- Holds the two bearings of a small pinion shaft in a robot's wrist, so that shaft, gears and bearings go in as one finished unit from the front.
- Datum: wrist centre, measured forwards along the shaft.
- Bearings: 10 × 22 × 6 mm, pressed on the shaft at 21–27 and 72–78. Their outer rings must slide.
- Shaft: the 28 mm pinion starts at 80; a 21.6 mm bevel gear sits behind the rear bearing.
- Aluminium housing: 26 mm bore from 18 to 76, opening into a 31 mm counterbore. An M4 thread meets the bore from the side at 66.
- Loads: 130 N on the pinion at 85, 200 N on the bevel gear at 8; 5,200 rpm, in grease.
- 300 a year.

The pinion is too big to pass the bearings, so the sleeve has to slip over the shaft between fitting one bearing and the other. That makes it a plain tube, open at both ends.

It is turned from C45 bar. Both seats are ground to 22.01 mm, which lets the outer rings slide. Between them the bore is 19 mm: a 1.5 mm shoulder for each ring, and ample room round the shaft.

The bearing centres are 51 mm apart. The worst load, the bevel gear's 200 N, acts 16 mm behind the rear one and loads it with 200 × 67/51 ≈ 260 N.

Outside, 26 mm less 0.04 slides into the housing. A collar 30 mm across and 2 thick stops on the housing's floor at 76 and fixes the depth.

The side screw presses at 66, where the wall is 3.5 mm thick, and not on a bearing seat, where it is 2.

CAD program (FreeCAD, mm):

```python
"""Bearing sleeve. Holds the pinion shaft's two bearings"""

import FreeCAD as App
import Part
from FreeCAD import Vector

FIT = 0.04  # off a pilot that slides into its bore
SEAT_PLAY = 0.01
LEAD = 0.5  # lead-in chamfer
GEAR_FLOOR = 76
SLEEVE_D = 26
SLEEVE_X = (21, 78)
SLEEVE_FLANGE = 30
PINION_BEARING = (10, 22, 6)


def spun(profile):
    """A profile of (radius, z), revolved about z."""
    points = [Vector(r, 0, z) for r, z in profile]
    face = Part.Face(Part.makePolygon(points + points[:1]))
    return face.revolve(Vector(0, 0, 0), Vector(0, 0, 1), 360)


SLEEVE_SEATS = SLEEVE_X[0] + PINION_BEARING[2], SLEEVE_X[1] - PINION_BEARING[2]

pilot_r = (SLEEVE_D - FIT) / 2
flange_r = SLEEVE_FLANGE / 2
seat_r = (PINION_BEARING[1] + SEAT_PLAY) / 2
bore_r = (PINION_BEARING[1] - 3) / 2

# Outside and bore as (radius, z), both with z rising.
outside = [
    (pilot_r - LEAD, SLEEVE_X[0]),
    (pilot_r, SLEEVE_X[0] + LEAD),
    (pilot_r, GEAR_FLOOR),
    (flange_r - LEAD, GEAR_FLOOR),
    (flange_r, GEAR_FLOOR + LEAD),
    (flange_r, SLEEVE_X[1] - LEAD),
    (flange_r - LEAD, SLEEVE_X[1]),
]
inside = [
    (seat_r + LEAD, SLEEVE_X[0]),
    (seat_r, SLEEVE_X[0] + LEAD),
    (seat_r, SLEEVE_SEATS[0]),
    (bore_r + LEAD, SLEEVE_SEATS[0]),
    (bore_r, SLEEVE_SEATS[0] + LEAD),
    (bore_r, SLEEVE_SEATS[1] - LEAD),
    (bore_r + LEAD, SLEEVE_SEATS[1]),
    (seat_r, SLEEVE_SEATS[1]),
    (seat_r, SLEEVE_X[1] - LEAD),
    (seat_r + LEAD, SLEEVE_X[1]),
]

result = spun(outside + inside[::-1])
Part.show(result)
```
